On the stepper driver of a susceptor lift, the motor's socket and the harness bushing need a panel that stands up behind the top edge of the heat sink. Seen from the fins, and measured from the left end of the 120.6 mm long sink and up from its top edge, the sink has M2.5 threads at 7.3 and 113.3 mm, both 4.5 mm below the edge; the socket is centred at 15.8 mm and 11 mm up, the bushing at 43.8 mm and 13.5 mm up. They snap into a 16 mm square and a 19 mm round opening and grip 1.5 mm of panel, the motor's plug is pushed in by hand from the fin side, and wires lie behind both; make 300 a year for cleanroom use, where nothing may flake, in 60 °C air beside a sink that we estimate at 80 °C.

The two snap-in parts grip 1.5 mm, and that sets the sheet. I use 5052-H32, because it takes a bend of one thickness inside radius without cracking. It is laser cut, bent once, tumbled and black anodised, which doesn't flake.

The upright runs the full 120.6 mm of the sink and overlaps its back by 8 mm, enough for a screw at each end. Those screws are 106 mm apart, and a flat strip of this sheet would bow between them when the motor's plug is pushed in. A flange along the top edge stiffens it. The flange is 41.5 mm deep and also covers the wires behind the panel.

Both openings lie above the sink's edge, the square one by 3 mm and the round one by 4 mm, so the sink doesn't block them. The round one ends 5.5 mm short of the bend, which keeps it from being pulled out of shape on the brake.

CAD program (FreeCAD, mm):

```python
"""Connector bracket, in the lift's coordinates.

x points toward the fins, and the sink's back is at SINK_X. The sink's left end is at y = 6.7 and its top edge at z = 208.5.
"""

import FreeCAD as App
import Part
from FreeCAD import Vector

PX = Vector(1, 0, 0)
PY = Vector(0, 1, 0)
CLEAR = {2.5: 2.9, 3: 3.4, 4: 4.5, 5: 5.5}
AXIS_X = -34.5
SHELF_W = 58
RIGHT = AXIS_X + SHELF_W / 2
SPACER_L = 3.2
ADAPTER_X = RIGHT + SPACER_L
ADAPTER_T = 2.5
STANDOFF_L, DRIVER_Y, DRIVER_W = 18, 67, 120.6
DRIVER_ENDS = (DRIVER_Y - DRIVER_W / 2, DRIVER_Y + DRIVER_W / 2)
SINK_X = ADAPTER_X + ADAPTER_T + STANDOFF_L
BRACKET_T, BRACKET_Z, BRACKET_REACH = 1.5, (200.5, 240), -23.3
BRACKET_SCREWS = [(DRIVER_Y + dy, 204) for dy in (-53, 53)]
SOCKET, SOCKET_CUT, BUSH, BUSH_D = (22.5, 219.5), (16, 16), (50.5, 222), 19


def bent_section(corners, thickness):
    """The section of a sheet with one square bend, from the corners of its middle line; the inside radius is one thickness."""
    start, bend, end = [Vector(x, 0, z) for x, z in corners]
    u = (bend - start).normalize()
    v = (end - bend).normalize()
    radius = 1.5 * thickness
    center = bend - u * radius + v * radius

    def side(offset):
        r = radius + offset
        return (
            start - v * offset,
            center - v * r,
            center + (u - v).normalize() * r,
            center + u * r,
            end + u * offset,
        )

    a, b, c, d, e = side(thickness / 2)
    f, g, h, i, j = side(-thickness / 2)
    edges = [
        Part.LineSegment(a, b).toShape(),
        Part.Arc(b, c, d).toShape(),
        Part.LineSegment(d, e).toShape(),
        Part.LineSegment(e, j).toShape(),
        Part.LineSegment(j, i).toShape(),
        Part.Arc(i, h, g).toShape(),
        Part.LineSegment(g, f).toShape(),
        Part.LineSegment(f, a).toShape(),
    ]
    return Part.Face(Part.Wire(edges))


half = BRACKET_T / 2
section = bent_section([(SINK_X - half, BRACKET_Z[0]), (SINK_X - half, BRACKET_Z[1] - half), (BRACKET_REACH, BRACKET_Z[1] - half)], BRACKET_T)
bracket = section.translated(PY * DRIVER_ENDS[0]).extrude(PY * DRIVER_W)

# The cutters stand out of the sheet by its thickness on both sides
cut_x, cut_l = SINK_X - 2 * BRACKET_T, 3 * BRACKET_T
cutters = [
    Part.makeBox(cut_l, SOCKET_CUT[0], SOCKET_CUT[1],
                 Vector(cut_x, SOCKET[0] - SOCKET_CUT[0] / 2, SOCKET[1] - SOCKET_CUT[1] / 2)),
    Part.makeCylinder(BUSH_D / 2, cut_l, Vector(cut_x, *BUSH), PX),
]
for y, z in BRACKET_SCREWS:
    cutters.append(Part.makeCylinder(CLEAR[2.5] / 2, cut_l, Vector(cut_x, y, z), PX))

result = bracket.cut(cutters)
Part.show(result)
```
